A toy's geared drive must slip when a child holds the mechanism. The driving half of that clutch is an acetal gear; design the driven half, which turns the shaft. Distances are in mm along the shaft, from the face of its collar.
- Shaft: steel hexagon, 4.0 across flats, from 0 to 8.4. The part must stay fast on it.
- Gear: a pocket 14.1 across with its floor at 2.2. On that floor stand eight teeth, 0.7 high, between radii 4.6 and 6.4, with flanks at 33° to the floor.
- The gear has a bore of 7.85 from 2.2 to 6.4. It has to be carried and centred by your part, and must slide 0.7 away from the collar as it slips.
- A coil spring, 8.0 inside, begins beyond the gear and presses it toward the collar with 42 N.
- Slip at about 0.35 N m, either way; greased.
- 30,000 a year.

The part is a disc with face teeth, and a hub that the gear slides on. I mould it in PA6, which runs well on an acetal gear. The disc is 13.6 mm across and 1.5 mm thick, so it fits the pocket and its 0.7 mm teeth just reach the floor. Eight teeth with the same 33° flanks mesh with the gear's.

At a mean radius of 5.5 mm and with 14° of friction, 42 N starts to slip at 42 × 5.5 × tan 47° = 250 N mm. The spring tightens as the gear lifts, and its ends rub, which should bring the peak near 350; that has to be tested.

The hub is 7.6 mm across and ends at 7.6, so the gear, whose end reaches 7.1 when it lifts, never leaves it. The hexagon is 3.93 mm, a press fit, with a plain seat 6.5 mm long. At 350 N mm its flats bear about 20 MPa. The collar end has a lead-in.

The part in FreeCAD (millimetres):

```python
"""Clutch disc. The shaft's collar ends at z = -8.6, and the brief's distances run from there toward -z."""

import math
import FreeCAD as App
import Part
from FreeCAD import Vector

DRAFT = 0.5
SLOPE = math.tan(math.radians(DRAFT))
LEAD_IN = 0.4
OUTPUT_Z, OUTPUT_B = -11.6, 4
HEX_AF = 4
HEX_TIGHT = 3.93
HEX_SEAT = 6.5
COLLAR_T = 1
COLLAR_Z = OUTPUT_Z + OUTPUT_B - COLLAR_T
DISC_T = 1.5
DISC_HUB_D = 7.6
DISC_HUB_Z = -16.2
CROWN_R, CROWN_TEETH, CROWN_H, CROWN_FLANK = (4.6, 6.4), 8, 0.7, 33


def boss(at, d, z0, z1, slope=SLOPE):
    """A round, drafted boss that stands on z0 and is d across at its tip z1."""
    high = abs(z1 - z0)
    return Part.makeCone(d / 2 + slope * high, d / 2, high, Vector(*at, z0), Vector(0, 0, z1 - z0))


def crown(z, way, turn):
    """The slip clutch's face teeth, which stand on z; their sloping flanks ride over each other under overload."""
    middle = sum(CROWN_R) / 2
    mean, slant = math.pi * middle / CROWN_TEETH - 0.3, CROWN_H / math.tan(math.radians(CROWN_FLANK))
    ends = []
    for r in CROWN_R:
        points = [Vector(r, s * (mean * r / middle + e * slant) / 2, z + h)
                  for s, e, h in ((-1, 1, 0), (1, 1, 0), (1, -1, way * CROWN_H), (-1, -1, way * CROWN_H))]
        ends.append(Part.makePolygon(points + points[:1]))
    tooth = Part.makeLoft(ends, True, True)
    return [tooth.rotated(Vector(0, 0, 0), Vector(0, 0, 1), turn + k * 360 / CROWN_TEETH) for k in range(CROWN_TEETH)]


DISC_R = CROWN_R[1] + 0.4


def hexagon(flat, z):
    """A hexagonal wire at height z, with flat as the distance from its centre to a side."""
    corner = flat / math.cos(math.radians(30))
    points = [Vector(corner * math.cos(math.radians(60 * k)), corner * math.sin(math.radians(60 * k)), z) for k in range(6)]
    return Part.makePolygon(points + points[:1])


def hexagon_bore(middle, reach, mouth):
    """A hexagon with a plain seat about the height middle, and drafted from there as far as reach each way. The shaft enters from the side mouth, by a lead-in."""
    flat = HEX_TIGHT / 2
    wide = flat + SLOPE * (reach - HEX_SEAT / 2)
    tools = [Part.Face(hexagon(flat, middle - HEX_SEAT / 2)).extrude(Vector(0, 0, HEX_SEAT))]
    for way in (1, -1):
        ends = [hexagon(flat, middle + way * HEX_SEAT / 2), hexagon(wide, middle + way * reach)]
        tools.append(Part.makeLoft(ends, True, True))
    tools.append(Part.makeCone(HEX_CORNER + 0.1, HEX_CORNER - LEAD_IN - 0.1, LEAD_IN + 0.1,
                               Vector(0, 0, middle + mouth * reach), Vector(0, 0, -mouth)))
    return tools


HEX_CORNER = HEX_AF / math.sqrt(3)
DISC_MIDDLE = (COLLAR_Z + DISC_HUB_Z) / 2

face = COLLAR_Z - DISC_T
disc = Part.makeCylinder(DISC_R, DISC_T, Vector(0, 0, face))
disc = disc.fuse(boss((0, 0), DISC_HUB_D, face, DISC_HUB_Z))
disc = disc.multiFuse(crown(face, -1, 180 / CROWN_TEETH)).removeSplitter()
for tool in hexagon_bore(DISC_MIDDLE, COLLAR_Z - DISC_MIDDLE, 1):
    disc = disc.cut(tool)

result = disc.removeSplitter()
Part.show(result)
```
